A spot welder's table needs cross ribs under its top. The top is 15 mm steel plate, and the ribs stand 383 mm apart. Each rib fits between two side tubes whose inner faces are 1,560 mm apart. Below, it rests on two lengthwise runners, centred 690 mm to each side of the table's middle. The plate's underside is 160 mm above the runners.

In the worst case six electrodes press at once, directly over one rib, with 1.8 kN each. They stand 190 mm apart, centred on the table. The top should sink by less than 0.5 mm, or the tips press unevenly. The table is moved with every row, so its weight counts. Everything is welded together and painted. Sixty ribs a year.

Between the runners the rib is a beam of 1,380 mm span under 10.8 kN. A thin-walled tube is stiff for its weight, and 80 x 160 x 4 mm in S235 fills the given height: I = 6.1 x 10^6 mm4.

The bending moment is 5,400 x 690 - 1,800 x (95 + 285 + 475) = 2.2 x 10^6 N mm, which gives about 29 MPa. If the whole load stood in the middle, the rib would sink 10,800 x 1,380³ / (48 x 210,000 x 6.1 x 10^6) = 0.46 mm. Spread over six tips, it sinks less.

The 80 mm width gives the plate a broad seat and leaves 303 mm clear to the next rib. Ends are sawn square at 1,560 mm, ready to weld. The side tubes close them, so a 6 mm hole in the lower wall lets hot air out during welding.

CAD program (CadQuery, mm):

```python
"""Table rib."""

import cadquery as cq

EDGE_BREAK = 0.4  # on the cut edges that a hand meets
FRAME_W = 1720
FRAME_TUBE = (80, 160, 4)


def tube_radius(size):
    return 1.5 * size[2]  # EN 10210


def box_tube(size, length):
    """Hollow section along x, about the origin."""
    w, h, wall = size
    r = tube_radius(size)
    bore = cq.Workplane("XY").box(length, w - 2 * wall, h - 2 * wall).edges("|X").fillet(r - wall)
    return cq.Workplane("XY").box(length, w, h).edges("|X").fillet(r).cut(bore)


w, h, wall = FRAME_TUBE
rib = box_tube(FRAME_TUBE, FRAME_W - 2 * w)
rib = rib.faces("<X or >X").edges().chamfer(EDGE_BREAK)
rib = rib.cut(cq.Workplane("XY", origin=(0, 0, -h / 2)).circle(6 / 2).extrude(wall))  # vent

result = rib
```
